A servo reads its output angle with a potentiometer, and this small coupling joins the sensor's shaft to the steel output gear with no play, over ±105° of travel. The gear offers a round-ended pocket 6.0 × 4.2 mm and 2.4 mm deep, with a 0.76 mm radius round its closed end; the shaft is Ø2.5 with two flats 1.5 mm apart, which lie along the pocket's length at mid-travel, and enters 2.2 mm from the open end, on the pocket's centre. It carries only the sensor's friction, lives in gear grease, must let the shaft be pushed in by hand during assembly, and is needed 10,000 times a year.

Zero play means interference on both sides, so the material has to give a little without creeping loose or minding grease. Acetal does that, and at 10,000 a year a small injection mould suits it.

The outside is 6.06 × 4.26 mm, 0.06 over the pocket, and its round-ended shape stops it turning. The hole is 2.6 mm across with flats 1.6 apart, 0.1 over the shaft. Two pointed ribs 0.08 mm high run along each flat, 0.7 mm either side of the middle, and their crests are 1.44 apart, again 0.06 under the shaft, so the blade is gripped on its flats.

Plain flats 1.44 apart would grip too hard for a push by hand. The steel pocket can't give, so each 1.41 mm wall beside them would be left (4.2 − 1.5) / 2 = 1.35 mm, a squeeze of 4%. Acetal then presses with about 80 MPa on two flats of 2 × 2 mm, and at a friction of 0.2 the blade needs 0.2 × 80 × 8 = 130 N, before its round sides are counted. With the ribs, only their crests crush. The pocket closes the hole by about 0.06, which leaves the flats 1.54 apart, clear of the blade, and the crests 1.38. Each crest is then flattened by 0.06, to a strip 0.12 mm wide and 2 mm long. At some 150 MPa, about twice acetal's yield, the four strips need 0.2 × 150 × 4 × 0.12 × 2 = 29 N, which a hand can push.

Walls run from 1.3 mm beside the flats to 1.7 mm at the ends, even enough to mould without sinks. A 0.5 mm chamfer on the end that goes in first makes room for most of the pocket's radius, and a 0.2 mm lead-in guides the blade to the ribs, which start where it ends. The hole goes right through, so a straight core pin forms it, with four fine grooves for the ribs, and the mould parts at the face where the blade enters.

The model, in build123d:

```python
"""Sensor coupling. z = 0 is the face where the blade goes in."""

from build123d import *

LEAD_IN = 0.2
INSERT_L, INSERT_W, INSERT_H, INSERT_PRESS = 6.0, 4.2, 2.4, 0.06
INSERT_EDGE = 0.5
KEY_W, KEY_GRIP, KEY_ROOM = 1.5, 0.06, 0.1  # the hole clears the blade, and only its ribs grip
RIB_PITCH, RIB_H = 1.4, (KEY_ROOM + KEY_GRIP) / 2
POT_SHAFT_D = 2.5

with BuildPart() as coupling:
    with BuildSketch():
        SlotOverall(INSERT_L + INSERT_PRESS, INSERT_W + INSERT_PRESS)
    extrude(amount=INSERT_H)
    with BuildSketch():
        Circle((POT_SHAFT_D + KEY_ROOM) / 2)
        Rectangle(2 * POT_SHAFT_D, KEY_W + KEY_ROOM, mode=Mode.INTERSECT)
    extrude(amount=INSERT_H, mode=Mode.SUBTRACT)
    chamfer(coupling.faces().sort_by(Axis.Z)[-1].outer_wire().edges(), INSERT_EDGE)
    chamfer(coupling.faces().sort_by(Axis.Z)[0].inner_wires()[0].edges(), LEAD_IN)
    # Pointed ribs along the flats, from the lead-in's end up; half of each square lies in the wall
    with BuildSketch(Plane.XY.offset(LEAD_IN)):
        with GridLocations(RIB_PITCH, KEY_W + KEY_ROOM, 2, 2):
            RegularPolygon(RIB_H, 4)
    extrude(amount=INSERT_H - LEAD_IN)

result = coupling.part
```
